We need the front end piece of a 60 mm square servo motor, 1,500 a year: it centres the motor in a robot's wall, carries the shaft's fixed bearing and closes the front to IP54. Measured from the mounting face, the wall ahead has a 40 mm H7 bore and four M5 screws that come through it at the corners, on a 70 mm circle; the 15 x 35 x 11 mm bearing, sealed on both sides, starts 2 mm behind the face, and a ring with four M2.5 screws on a 48 mm circle clamps it from behind. The housing that follows is bored 54 mm H7 and has four M3 threads on a 60 mm circle, 15° round from the corner screws, counter-clockwise seen from behind, while on the shaft a 15 mm snap ring goes on from the front and a 23 mm pulley hub turns up to 1 mm ahead of the face; the bearing brings 220 N across and 125 N rearward.

Bearing, housing and wall must share one axis. I turn the 35 mm seat and the 53.98 mm housing spigot in one chucking, then cut the 40 mm pilot while holding that spigot. The blank is sawn square aluminium bar.

The plate is 7 mm thick, which gives the M5 screws nearly 7 mm of thread and leaves 4 mm under the M3 heads. Those heads lie in counterbores 3 mm deep, so that nothing stands on the mounting face. The spigot ends 12.8 mm behind that face and the bearing at 13 mm, so the bearing stands 0.2 mm proud and the ring clamps it, not the spigot.

In front, a lip bored 24 mm stops the outer ring. The opened snap ring passes it, and the pulley hub clears it by 0.5 mm all round. A groove in the spigot takes a 1 mm O-ring, and the bearing's own seals close the lip's bore. The four M2.5 holes run right through to the mounting face, so their screws must go in with thread lock, which seals them; left dry, they break IP54. The clipped corners leave only 1.25 mm of wall outside the M5 threads.

CAD program (build123d, mm):

```python
"""Front flange."""

from math import cos, radians, sin
from build123d import *

PITCH = {2.5: 0.45, 3: 0.5, 4: 0.7, 5: 0.8}
CLEARANCE = {2.5: 2.9, 3: 3.4, 4: 4.5}
LEAD_IN, EDGE = 0.5, 0.3
SPIGOT_PLAY = 0.02
RING_GROOVE_W = 1.5
RING_GROOVE_DEPTH = 0.75
FRAME = 60
TIE_R, TIE_ANGLES = 30, (60, 150, 240, 330)  # the screws that hold the flange to the housing
FLANGE_T, FLANGE_CORNER_D = 7, 77.5
PILOT_D, PILOT_H = 40, 2.5
MOUNT_R, MOUNT_ANGLES, MOUNT_M = 35, (45, 135, 225, 315), 5  # 60 mm servo flange: four holes on a 70 circle
TIE_BORE_D, TIE_BORE_DEPTH = 6.2, 3
FLANGE_SPIGOT_H, LIP_D = 5.8, 24  # the opened snap ring passes the lip
KEEPER_NIP = 0.2  # the bearing stands proud of the spigot, so that the keeper clamps even the narrowest ring
KEEPER_R, KEEPER_ANGLES, KEEPER_M = 24, (0, 90, 180, 270), 2.5
KEEPER_THREAD = 7
FRONT_BEARING = (15, 35, 11, 21.4, 21.9)
SPIGOT_END = FLANGE_T + FLANGE_SPIGOT_H
KEEPER_Y = SPIGOT_END + KEEPER_NIP
FRONT_BEARING_Y = KEEPER_Y - FRONT_BEARING[2]
STATOR_D = 54


def polar(radius, angle):
    return radius * cos(radians(angle)), radius * sin(radians(angle))


def ring(radius, angles, z=0):
    return [(*polar(radius, a), z) for a in angles]


def from_front(radius, angles):
    return [Location(p, (180, 0, 0)) for p in ring(radius, angles)]


def half_section(points):
    """The (radius, z) outline of a turned piece, ready to revolve."""
    with BuildSketch(Plane.XZ) as section:
        Polygon(*points, align=None)
    return section.sketch


def ring_groove(radius, middle):
    """An O-ring's groove in a spigot, as points of an outline that runs toward +z."""
    front, rear, floor = middle - RING_GROOVE_W / 2, middle + RING_GROOVE_W / 2, radius - RING_GROOVE_DEPTH
    return [(radius, front), (floor, front), (floor, rear), (radius, rear)]


spigot, seat, pilot, lip = (STATOR_D - SPIGOT_PLAY) / 2, FRONT_BEARING[1] / 2, PILOT_D / 2, LIP_D / 2
with BuildPart() as flange:
    revolve(half_section([
        (lip, -PILOT_H), (pilot - EDGE, -PILOT_H), (pilot, EDGE - PILOT_H), (pilot, 0), (FLANGE_CORNER_D / 2, 0),
        (FLANGE_CORNER_D / 2, FLANGE_T - LEAD_IN), (FLANGE_CORNER_D / 2 - LEAD_IN, FLANGE_T), (spigot, FLANGE_T), *ring_groove(spigot, FLANGE_T + FLANGE_SPIGOT_H / 2),
        (spigot, SPIGOT_END - LEAD_IN), (spigot - LEAD_IN, SPIGOT_END), (seat + LEAD_IN, SPIGOT_END), (seat, SPIGOT_END - LEAD_IN),
        (seat, FRONT_BEARING_Y), (lip, FRONT_BEARING_Y)]), Axis.Z)
    Box(FRAME, FRAME, FRAME, mode=Mode.INTERSECT)
    chamfer(flange.faces().filter_by_position(Axis.Z, 0, 0).sort_by(SortBy.AREA)[-1].outer_wire().edges(), EDGE)
    with Locations(*from_front(MOUNT_R, MOUNT_ANGLES)):
        CounterSinkHole(MOUNT_M / 2, MOUNT_M / 2 + EDGE, counter_sink_angle=90)
    with Locations(*from_front(TIE_R, TIE_ANGLES)):
        CounterBoreHole(CLEARANCE[3] / 2, TIE_BORE_D / 2, TIE_BORE_DEPTH)
        CounterSinkHole(CLEARANCE[3] / 2, TIE_BORE_D / 2 + EDGE, counter_sink_angle=90)
    # The keeper's holes are drilled through and tapped from the inside
    with Locations(*from_front(KEEPER_R, KEEPER_ANGLES)):
        CounterSinkHole((KEEPER_M - PITCH[KEEPER_M]) / 2, KEEPER_M / 2 + EDGE, counter_sink_angle=90)
    with Locations(*ring(KEEPER_R, KEEPER_ANGLES, SPIGOT_END)):
        Hole(KEEPER_M / 2, KEEPER_THREAD)

result = flange.part
```
